- A coloured ring that hides three screws on the end cap of a robot's wrist joint.
- The cap's flange is 82 mm across and flat. From it rises a central boss, 65.6 mm across and 3 mm high.
- The countersunk screw heads lie flush or lower, on a 74 mm circle; each countersink is 6 mm wide.
- Staff must be able to take the ring off without marking the cap, reach the screws and put it back.
- No load beyond brushing hands, so no sharp edge outside.
- The colour is a bright orange that must not chip.
- Dry indoor use; 72 a year.

The countersinks span radii of 34 to 40 mm. A ring from 33 to 40.5 mm covers them, which gives a bore of 66 mm and an outside of 81 mm. The bore clears the boss by 0.2 mm all round, so the boss centres it. The outside stays 0.5 mm within the flange, so a small offset never shows as an overhang.

Screws of its own would need hiding again, so the ring sits on adhesive tape and is lifted off for service. Its underside is flat and 7.5 mm wide, to give the tape area; only behind the lifting notch is it down to 4.5 mm.

The ring is too stiff to peel, and under a plain ring only the tape's thickness would be open to a tool, which would mark the cap. So the underside has a notch at the outer edge, 10 mm wide, 0.8 mm high and 3 mm deep. The tape is a removable one, left out at the notch, and a plastic lever lifts the ring there; fresh tape puts it back. The notch lies midway between two screws, where the lever bears on flat flange, and away from the housing's neck, which would be in the lever's way. The outside's upright edge is 1.5 mm high, so that 0.7 mm of it stays above the notch, enough to break the edge by 0.2 mm; of a 1 mm edge only 0.2 mm would stay, a thin, sharp lip.

I turn it from 6061-T6 tube, which wastes less than bar, mill the notch, break its edges and anodise the ring orange; the colour is in the surface layer and does not chip like paint.

It is 3 mm high, level with the boss. Above the 1.5 mm upright edge the outside slopes in to 78 mm, so hands slide over it.

CAD program (CadQuery, mm):

```python
"""Small trim ring. z runs from the output end of the joint's housing; the ring's underside, on the cap's flange, is at z = 97."""

import cadquery as cq

LIFT_DEPTH, LIFT_W, LIFT_H, LIFT_R = 3, 10, 0.8, 1.5  # the notch for a plastic lever, and its corners, left by a 3 mm cutter; its edges are broken by 0.2 before anodising
LIFT_ANGLE = 120  # from the housing's neck: midway between the cap's screws at 60 and 180
barrel, length = 82, 94
cap_bore, cap_h = 66, 6

z0, z1, d = length + cap_h / 2, length + cap_h, barrel - 1
ring = (
    cq.Workplane("XZ")
    .polyline([
        (d / 2, z0), (d / 2, z0 + 1.5), ((d - cap_h + 3) / 2, z1),
        ((cap_bore + 0.6) / 2, z1), (cap_bore / 2, z1 - 0.3), (cap_bore / 2, z0),
    ])
    .close()
    .revolve(360, (0, 0), (0, 1))
)

back, front = d / 2 - LIFT_DEPTH, d / 2 + 1
notch = (
    cq.Workplane("XY")
    .box(front - back, LIFT_W, 2 * LIFT_H, centered=(False, True, True))
    .edges("|Z and <X")
    .fillet(LIFT_R)
    .translate((back, 0, z0))
    .rotate((0, 0, 0), (0, 0, 1), LIFT_ANGLE)
)

result = ring.cut(notch)
```
